We need the back wall of a hi-fi amplifier, 3,000 a year. It holds the connectors against plug forces of up to 50 N. Datum (mm): x from the centreline, positive to the right seen from the front; z up from the tray's underside.

The tray in front of it has M3 threads at x ±208.5, z 34/68 and x −110/6/120, z 8.5. The cover lies on top at z 85.5, with M3 screws at x −130/0/130, 8.5 forward of the rear face; its sides are at x ±217.5.

Connectors:
- Phono blocks at x −42/−10/22/54, z 28.6: a central 2.9 screw and four Ø8.3 barrels on a 14 square.
- Speaker posts at x 140/175, z 39/58, with oval 10.8 × 8.8 necks.
- Mains inlet at x −165, z 48: body 27.1 × 31.1, M3 screws 20 either side.
- Slide switch at x 88, z 17.6: lever 3 × 3, travel 3.

Plug forces and the cover both land on this wall, so it gets a folded top edge. The part is 1.2 mm DC01 steel, turret punched, folded once and powder coated, with threads and earth points masked.

The 13 mm flange points forward at the top. It stiffens the edge and carries three drawn M3 collars for the cover. Two more collars take the inlet's screws. Each gives 2.3 mm of thread where the bare sheet has 1.2 mm.

At 431 mm wide, the panel clears the cover's sides by 2 mm each. Phono holes of Ø10.5 leave 1.1 mm round each barrel, with webs of 3.5 mm between them and 2.9 mm to the block's screw hole. The post holes are 11 × 9 mm ovals, so a post can't turn when its cap is tightened. The switch lever sweeps 6 mm, and its 8 × 4 mm slot leaves 1 mm at each end.

CAD program (CadQuery, mm):

```python
"""Rear panel."""

import cadquery as cq

FOOT_H = 8
PAD_T = 3
TRAY_Z = PAD_T + FOOT_H
TRAY_T = 1.2
CASE_W = 434
CASE_H = 85.5
FLANGE = 13
M3_CLEAR = 3.4
COLLAR_H = 1.1
SCREW_IN = 8.5  # from a bend's outer face to its screws
TAB_SCREWS = [(s * (CASE_W / 2 - SCREW_IN), z) for s in (-1, 1) for z in (34, 68)]
REAR_SCREWS = TAB_SCREWS + [(x, SCREW_IN) for x in (-110, 6, 120)]
TOP_X = (-130, 0, 130)
PANEL_W = 431
STANDOFF_L = 12
PHONO_X, PHONO_PITCH, PHONO_RISE, PHONO_HOLE = (-42, -10, 22, 54), 14, 15, 10.5
POSTS, POST_HOLE = [(x, z) for z in (58, 39) for x in (140, 175)], (11, 9)  # pairs 19 apart
INLET_AT, INLET_HOLE, INLET_PITCH = (-165, 48), (27.5, 31.5), 40
BYPASS_X = 88
BYPASS_RISE = 4
BYPASS_SLOT = (8, 4)
PCB_T = 1.6
PCB_Z = TRAY_Z + STANDOFF_L
PCB_TOP = PCB_Z + PCB_T


def tapped_collar(at, inward):
    """Drawn M3 collars at the points of a sheet's outer face, and their holes."""
    depth = inward * (TRAY_T + COLLAR_H)
    return at.circle((3 + TRAY_T) / 2).extrude(depth), at.circle(1.5).extrude(depth)


PHONO_Z, BYPASS_Z = PCB_TOP - TRAY_Z + PHONO_RISE, PCB_TOP - TRAY_Z + BYPASS_RISE
PHONO_SOCKETS = [(x + i * PHONO_PITCH / 2, PHONO_Z + j * PHONO_PITCH / 2) for x in PHONO_X for i in (-1, 1) for j in (-1, 1)]
INLET_SCREWS = [(INLET_AT[0] + s * INLET_PITCH / 2, INLET_AT[1]) for s in (-1, 1)]

t = TRAY_T
panel = (
    cq.Workplane("YZ")
    .lineTo(0, CASE_H - 2 * t)
    .tangentArcPoint((-2 * t, CASE_H), relative=False)
    .lineTo(-FLANGE, CASE_H)
    .lineTo(-FLANGE, CASE_H - t)
    .lineTo(-2 * t, CASE_H - t)
    .tangentArcPoint((-t, CASE_H - 2 * t), relative=False)
    .lineTo(-t, 0)
    .close()
    .extrude(PANEL_W / 2, both=True)
)

openings = (
    cq.Workplane("XZ")
    .pushPoints(REAR_SCREWS + [(x, PHONO_Z) for x in PHONO_X])
    .circle(M3_CLEAR / 2)
    .pushPoints(PHONO_SOCKETS)
    .circle(PHONO_HOLE / 2)
    .pushPoints(POSTS)
    .slot2D(*POST_HOLE)
    .pushPoints([(BYPASS_X, BYPASS_Z)])
    .rect(*BYPASS_SLOT)
    .extrude(t)
)
inlet = cq.Workplane("XZ").center(*INLET_AT).rect(*INLET_HOLE).extrude(t).edges("|Y").fillet(2)
panel = panel.cut(openings).cut(inlet)

top_screws = cq.Workplane("XY", origin=(0, 0, CASE_H)).pushPoints([(x, -SCREW_IN) for x in TOP_X])
inlet_screws = cq.Workplane("XZ").pushPoints(INLET_SCREWS)
for at, inward in ((top_screws, -1), (inlet_screws, 1)):
    collar, thread = tapped_collar(at, inward)
    panel = panel.union(collar).cut(thread)

result = panel
```
